Oil cools in the outlet nozzle of a heated filler, so heat must be led there from a block kept at up to 130 °C. This part does that, and carries a heat-conducting sleeve round the nozzle by an M20 × 1 thread. Take the nozzle's axis as datum, with x to the rear and y to the far side. The hot block's flat underside spans x −1 to 23 and y −120 to −24, with M4 threads at (10.5, −100) and (10.5, −46). The valve's underside is level with it and has an M4 thread at (16, 7). A floor lies 7 mm below both and must stay cool, so nothing may touch it. Round the nozzle the floor is open, and a PTFE guard 26 mm across, screwed into the opening, stands 1 mm above it. Pillars 9 mm across stand at (29, −104) and (−5, 21). The yearly need is 200.

With only 7 mm between the hot faces and the floor, a flat plate is the natural form. I use 4.76 mm 6061, which conducts well and leaves 2.2 mm of air beneath, or 1.2 mm over the guard. The screws are countersunk, since ordinary heads would reach the floor.

The plate lies along the hot block for 84 mm, 23 mm wide, and then bridges 24 mm to the nozzle's axis. There it widens to 36 mm, to surround the M20 thread and keep the path generous. At 28 mm wide the bridge passes 167 × 133e-6 / 0.024 = 0.9 W/K, enough for a small sleeve that loses a few watts. Its edges keep about 2.5 mm from the pillars.

The outline is laser-cut. Screw holes and the thread are finished in a jig, because the sleeve must sit centrally round the nozzle.

CAD program (build123d, mm):

```python
"""Heat shoe. The nozzle's axis is at x = -37, y = 0. The underside, where the screws go in, is z = 0, and the top meets the hot block."""

import math
from dataclasses import dataclass
from build123d import *

UP = (0, 0, 1)
ON, UNDER = (Align.CENTER, Align.CENTER, Align.MIN), (Align.CENTER, Align.CENTER, Align.MAX)
PITCH = {2.5: 0.45, 3: 0.5, 4: 0.7, 5: 0.8, 6: 1, 8: 1.25}
CLEARANCE = {2.5: 2.9, 3: 3.4, 4: 4.5, 5: 5.5, 6: 6.6, 8: 9}
POINT = math.tan(math.radians(20))  # height of a 140 degree drill point, for each mm of radius
LEAD_IN = 0.5  # chamfer at the mouth of every reamed or bored hole


@dataclass(frozen=True)
class Holes:
    """Like holes: their mouths, the way they go in, and their size."""
    name: str
    spots: list
    into: tuple
    d: float
    depth: float
    kind: str = "drilled"  # or tapped, reamed, bored, flat
    blind: bool = False
    sink: tuple = (0, 0)  # counterbore, diameter and depth
    pitch: float = 0
    run_on: float = 0  # how much further the first drill goes
    cone: float = 0  # diameter of a 90 degree countersink

    @property
    def pilot(self):
        return {"tapped": round(self.d - self.pitch + 0.01, 1), "reamed": round(self.d - 0.2, 1)}.get(self.kind, self.d)


def tapped(name, spots, into, m, depth, blind=True, pitch=None, run_on=None, sink=(0, 0)):
    pitch = pitch or PITCH[m]
    return Holes(name, spots, into, m, depth, "tapped", blind, sink, pitch, run_on or 3 * pitch)


def mouths(holes, down=0):
    """A place in each hole, with z pointing out of it."""
    return [Location(Plane(Vector(spot) + Vector(holes.into) * down, z_dir=-Vector(holes.into))) for spot in holes.spots]


def drill(*groups):
    """Cuts these holes in the part that is being built."""
    for holes in groups:
        with Locations(*mouths(holes)):
            Cylinder(holes.d / 2, holes.depth, align=UNDER, mode=Mode.SUBTRACT)
            if holes.sink[1]:
                Cylinder(holes.sink[0] / 2, holes.sink[1], align=UNDER, mode=Mode.SUBTRACT)
            if holes.cone:
                Cone(holes.d / 2, holes.cone / 2, (holes.cone - holes.d) / 2, align=UNDER, mode=Mode.SUBTRACT)
            if holes.kind in ("reamed", "bored"):
                Cone(holes.d / 2, holes.d / 2 + LEAD_IN, LEAD_IN, align=UNDER, mode=Mode.SUBTRACT)
        if holes.blind and holes.kind not in ("bored", "flat"):
            radius = holes.pilot / 2
            with Locations(*mouths(holes, holes.depth + holes.run_on)):
                Cone(0, radius, radius * POINT, align=UNDER, mode=Mode.SUBTRACT)
                if holes.run_on:
                    Cylinder(radius, holes.run_on, align=ON, mode=Mode.SUBTRACT)


def outline(corners):
    """The face within these corners."""
    if sum(a[0] * b[1] - a[1] * b[0] for a, b in zip(corners, corners[1:] + corners[:1])) < 0:
        corners = corners[::-1]
    with BuildSketch() as shape:
        Polygon(*[corner[:2] for corner in corners], align=None)
        for u, v, *radius in corners:
            if any(radius):
                fillet(shape.vertices().sort_by_distance((u, v, 0))[0], radius[0])
    return shape.sketch


THIN_PLATE = 4.76
M4_CONE = 9
NEEDLE_AHEAD = 37
PUMP_Y = -96
BLOCK_HALF = 14
BLOCK_NOSE = -51
BLOCK_STEP = -16
SHOE_ON_HEATER = [(-26.5, PUMP_Y - 4), (-26.5, -46)]
SHOE_ON_VALVE = [(-21, 7)]
HOT_SLEEVE_M = 20
HEAT_FRONT = -38
SHOE = [(HEAT_FRONT, PUMP_Y - 12, 4), (-BLOCK_HALF - 1, PUMP_Y - 12, 4), (-BLOCK_HALF - 1, 14, 4), (BLOCK_NOSE, 14, 8), (BLOCK_NOSE, BLOCK_STEP, 8), (HEAT_FRONT, BLOCK_STEP - 14, 8)]
SHOE_SCREWS = Holes("screws", [(x, y, 0) for x, y in SHOE_ON_HEATER + SHOE_ON_VALVE], UP, CLEARANCE[4], THIN_PLATE, cone=M4_CONE)
SHOE_SLEEVE = tapped("nozzle sleeve", [(-NEEDLE_AHEAD, 0, 0)], UP, HOT_SLEEVE_M, THIN_PLATE, blind=False, pitch=1)

with BuildPart() as shoe:
    extrude(outline(SHOE), THIN_PLATE)
    drill(SHOE_SCREWS, SHOE_SLEEVE)

result = shoe.part
```
